Pulling a padlock tab on a transfer switch moves a rod 10 mm forwards. This part rides on the rod and does two jobs: it locks the main shaft, and it blocks the selector knob.

Datum: rod axis, X right, Y up; z = 0 at the part's rear face at rest.

- Rod: 8 mm, with a 2 mm cross hole along X at z = 4.
- Main shaft axis at (-46.0, 38.6). Its disc, 72 mm across at z 10.5 to 13, has a notch 10 mm wide, down to radius 28.
- A fixed tower backs the part between radii 36.5 and 50 from the shaft, in a slot 4.4 mm wide at its foot, which widens forwards by 2.5° a side.
- Worst load: 430 N sideways at the disc's rim.
- Knob spindle at (26.0, 38.6). Its sector (radii 31 to 38, z 15.5 to 19) covers the 228° direction unless the knob is on manual; then its edge lies 3.5 mm beside that line. The sector must stop the pull, and afterwards be stopped itself.
- 12,000 a year.

Blade, hub and post all rise from one flat face, which suits pressing and sintering in steel. Only the 2 mm cross hole for the rod's pin is drilled afterwards.

The blade is 4 mm wide and 8 mm high. It reaches to 29 mm from the shaft, 1 mm short of the notch's floor. At rest it lies 2.5 mm behind the disc; pulled, it spans z 10 to 18 and covers the disc's full thickness. The tower holds it just outside the rim, so the 430 N act mostly as shear: 430 / (4 x 8) = 13 MPa.

A tail carries a 6 mm square post, centred 35 mm from the knob's spindle on the 228° line. Its top is at z = 15, 0.5 mm behind the sector, which therefore stops any pull off manual. Pulled on manual, the post reaches z = 25 and stands 0.5 mm from the sector's edge, square to it.

The hub is 13 mm across, with an 8.1 mm bore.

The model, in OpenSCAD:

```openscad
// Lock bolt. Built about the lock rod. Its blade enters the lock disc, and the post on its tail stops the mode cam.

$fn = 96;
eps = 0.01;

KNOB = [72, 0];
LOCK_ANGLE = -40;
LOCK_R = 60;
ROD_D = 8;
ROD = polar(LOCK_R, LOCK_ANGLE);
LOCK_PIN = 2;
BOLT_BACK = 215;
BOLT_H = 8;
BOLT_T = 4;
BOLT_NOSE = 29;
BOLT_HUB = 13;
BOLT_BORE = ROD_D + 0.1;
SECTOR_BACK = 230.5;
SECTOR_R = 38;
SECTOR_PLAY = 0.5;
// the bolt's post, as seen from the knob
CATCH_W = 6;
CATCH_TAIL = 11;
CATCH_ANGLE = 228;
EASE = 0.8;

function polar(radius, angle, about = [0, 0]) =
    about + radius * [cos(angle), sin(angle)];

// A profile with its sharp corners rounded, inner and outer.
module eased(r) {
    offset(r = r) offset(r = -2 * r) offset(delta = r) children();
}

// A rectangle that lies along the lock bolt's radius.
module lock_rect(r0, r1, width) {
    rotate(LOCK_ANGLE)
        translate([r0, -width / 2])
            square([r1 - r0, width]);
}

module at_post() {
    translate(polar(SECTOR_R - CATCH_W / 2, CATCH_ANGLE, KNOB - ROD))
        rotate(CATCH_ANGLE)
            children();
}

module tail() {
    at_post()
        translate([-CATCH_W / 2, -CATCH_W / 2])
            square([CATCH_TAIL + CATCH_W / 2, CATCH_W]);
}

module bolt() {
    difference() {
        union() {
            linear_extrude(BOLT_H)
                eased(EASE) {
                    circle(d = BOLT_HUB);
                    tail();
                    lock_rect(BOLT_NOSE - LOCK_R, 0, BOLT_T);
                }

            translate([0, 0, BOLT_H - eps])
                linear_extrude(SECTOR_BACK - SECTOR_PLAY - BOLT_BACK - BOLT_H + eps)
                    at_post()
                        offset(r = EASE)
                            square(CATCH_W - 2 * EASE, center = true);
        }

        translate([0, 0, -eps])
            cylinder(d = BOLT_BORE, h = BOLT_H + 2 * eps);

        translate([0, 0, BOLT_H / 2])
            rotate([0, 90, 0])
                cylinder(d = LOCK_PIN, h = BOLT_HUB + 2 * eps, center = true);
    }
}

bolt();
```
